Air leaves a robot vacuum's dust bin through a window of 46 x 9 mm and enters a duct with a window of the same size opposite; the joint must stay tight at 22 kPa of suction. From the windows' common centre, the duct's face, with the flush edge of a plate below it, extends 26.5 mm to each side, 8 mm down and 8.7 mm up, and the seal may overhang it by 1 mm. The face is flat but for the duct's upright edges, which are rounded by 2 mm. The gap between the faces is 3.4 mm. The user lifts the bin straight up, past the seal, to empty it. Fine dust gets everywhere. Production takes 100,000 seals a year.

The seal has to fill a gap that varies with two mouldings, and let the bin slide past. Soft foam does both, and a frame cut from sheet on a steel-rule die needs no mould. Its cells must be closed: through open ones, squeezed by only a quarter, the suction would draw air and fine dust.

The sheet is 4.5 mm thick. In a gap of 3.4 it is squeezed by a quarter, which keeps it in touch when the gap grows a little, yet does not jam the bin. The opening matches the windows at 46 x 9 mm, so no edge stands in the air.

The rim is 4 mm wide all round, with corner radii of 3 mm inside and 7 outside. That makes the frame 54 x 17 mm and covers the duct's face. At each end only 1.5 mm of the rim lies on the flat and is squeezed in full; the squeeze eases off over the rounded edge. It is bonded to the duct, which stays in the robot, so the bin's side remains clean.

The part in FreeCAD (millimetres):

```python
"""Outlet seal."""

import FreeCAD as App
import Part
from FreeCAD import Vector

AIR_OUT = (0, 63, 46, 9)
FOAM_T = 4.5


def slab(outline, z0, z1):
    """An extrusion without draft."""
    width, height, r = outline
    box = Part.makeBox(width, height, z1 - z0, Vector(-width / 2, -height / 2, z0))
    corners = [e for e in box.Edges if e.BoundBox.ZLength > (z1 - z0) / 2]
    return box.makeFillet(r, corners)


def seal_outlines(window):
    width, height = window[2:]
    return (width + 8, height + 8, 7), (width, height, 3)


window = AIR_OUT

edge, opening = seal_outlines(window)
frame = slab(edge, 0, FOAM_T).cut(slab(opening, 0, FOAM_T))

result = frame
Part.show(result)
```
